A lit rocker switch needs a mount in the front of a rack socket strip, in a place 44 mm long. The switch snaps into a cut-out 22 mm long and 28.5 mm high in a 2 mm panel; its bezel is 25 × 31 mm. The mount slides into a channel with 1.2 mm lips 39.2 mm apart, 41.8 mm high behind them, with ledges 21.1 mm deep; ribs on these start 19.3 mm deep, with outer faces 37.4 mm apart. A clear cover with an inside of 35 × 38 mm goes over the switch. It has two catches, 10 mm wide, above and below. Each neck lies 16.2 to 17.1 mm from centre, its barb reaches 17.6 mm and grips behind the panel, and it must flex 0.5 mm inward. Flame-retardant; 20,000 a year.

The switch sets the panel: 2 mm thick, with a 22 × 28.5 mm cut-out. The piece is moulded in PC-ABS V0 with a straight pull.

Its face is 38.8 mm high and passes between the lips. Shoulders 41.0 mm high hold it from behind, and skirts that thin from 1.9 to 1.4 mm reach back outside the ledges' ribs.

The cover needs location and grip.

- **Location:** a frame 34.7 × 37.7 mm and 1.5 mm high fits inside the cover with 0.15 mm of play a side. It is broken for 12 mm at each catch.
- **Grip:** two slots from 15.5 to 17.1 mm off centre let the catches through, with 0.7 mm of room inward for the 0.5 mm flex. The front edge is bevelled to lead the barbs in. Behind the panel, a 45° gusset begins at the slot's edge; the barb lies on it and can slide off when pulled.

CAD program (CadQuery, mm):

```python
"""Switch holder."""

import cadquery as cq

SIZE = 44.4
BODY_WALL = 1.3
LIP_W, LIP_T = 2.6, 1.2
PORT_DEPTH = 24
PORT_W = 5.8
LEDGE = PORT_DEPTH - PORT_W / 2
INSIDE = SIZE - 2 * BODY_WALL
DRAFT = 0.5
WALL = 1.6
PLATE = 2
PLAY = 0.2
SEAM = 0.1
FACE_H, MODULE_H = SIZE - 2 * (LIP_W + PLAY), INSIDE - 4 * PLAY  # the lips and the ledges' ribs guide; the sides have room for a gate's scar
SHOULDER, SKIRT = LIP_T + PLAY, LEDGE - PLAY
CHANNEL = MODULE_H - 2 * WALL
ROOT = 0.4  # radius of the frame's inside corners
GUSSET = 1.5
GUSSET_AT = 17.1
HOLDER_L = 44
SWITCH_CUTOUT = (22, 28.5)
GUARD_W = 38
GUARD_H = 41
GUARD_WALL = 1.5
GUARD_ROOM = (GUARD_W - 2 * GUARD_WALL, GUARD_H - 2 * GUARD_WALL)
CATCH_W = 10
CATCH_T = 1.4
BARB = 0.5
FRAME_H, FRAME_WALL, FRAME_PLAY = 1.5, 1.2, 0.15  # a low frame on the holder locates the guard


def channel_section():
    """The room behind the face, with drafted sides and gussets in its corners."""
    side = [(GUSSET_AT, PLATE), (GUSSET_AT + GUSSET, PLATE + GUSSET), (CHANNEL / 2, SKIRT)]
    return cq.Workplane("YZ").polyline(side + [(-y, z) for y, z in reversed(side)]).close()


def module(length, depth=SKIRT):
    """A face between the lips, and shoulders with skirts behind them."""
    skirts = (
        cq.Workplane("XY", origin=(0, 0, SHOULDER))
        .rect(length - SEAM, MODULE_H)
        .extrude(depth - SHOULDER, taper=DRAFT)
    )
    return (
        cq.Workplane("XY")
        .box(length - SEAM, FACE_H, SHOULDER, centered=(True, True, False))
        .edges("|Y and <Z")
        .chamfer(0.3)
        .union(skirts)
        .cut(channel_section().extrude(length, both=True))
    )


width, height = (size - 2 * FRAME_PLAY for size in GUARD_ROOM)
inner, lead = GUSSET_AT - CATCH_T - PLAY, BARB + PLAY

frame_outside = cq.Sketch().rect(width, height).vertices().fillet(FRAME_WALL + ROOT)
frame_inside = cq.Sketch().rect(width - 2 * FRAME_WALL, height - 2 * FRAME_WALL).vertices().fillet(ROOT)
frame = (
    cq.Workplane("XY")
    .placeSketch(frame_outside)
    .extrude(FRAME_H, taper=DRAFT)
    .cut(cq.Workplane("XY").placeSketch(frame_inside).extrude(FRAME_H, taper=-DRAFT))
    .cut(cq.Workplane("XY").box(CATCH_W + 2, SIZE, FRAME_H, centered=(True, True, False)))
    .mirror("XY")
)

# slots for the guard's catches
slot = (
    cq.Workplane("YZ")
    .polyline([(inner, 0), (GUSSET_AT + lead, 0), (GUSSET_AT, lead), (GUSSET_AT, PLATE), (inner, PLATE)])
    .close()
    .extrude(CATCH_W / 2 + PLAY, both=True)
)

holder = (
    module(HOLDER_L)
    .cut(cq.Workplane("XY").rect(*SWITCH_CUTOUT).extrude(PLATE))
    .union(frame)
    .cut(slot)
    .cut(slot.mirror("XZ"))
)

result = holder
```
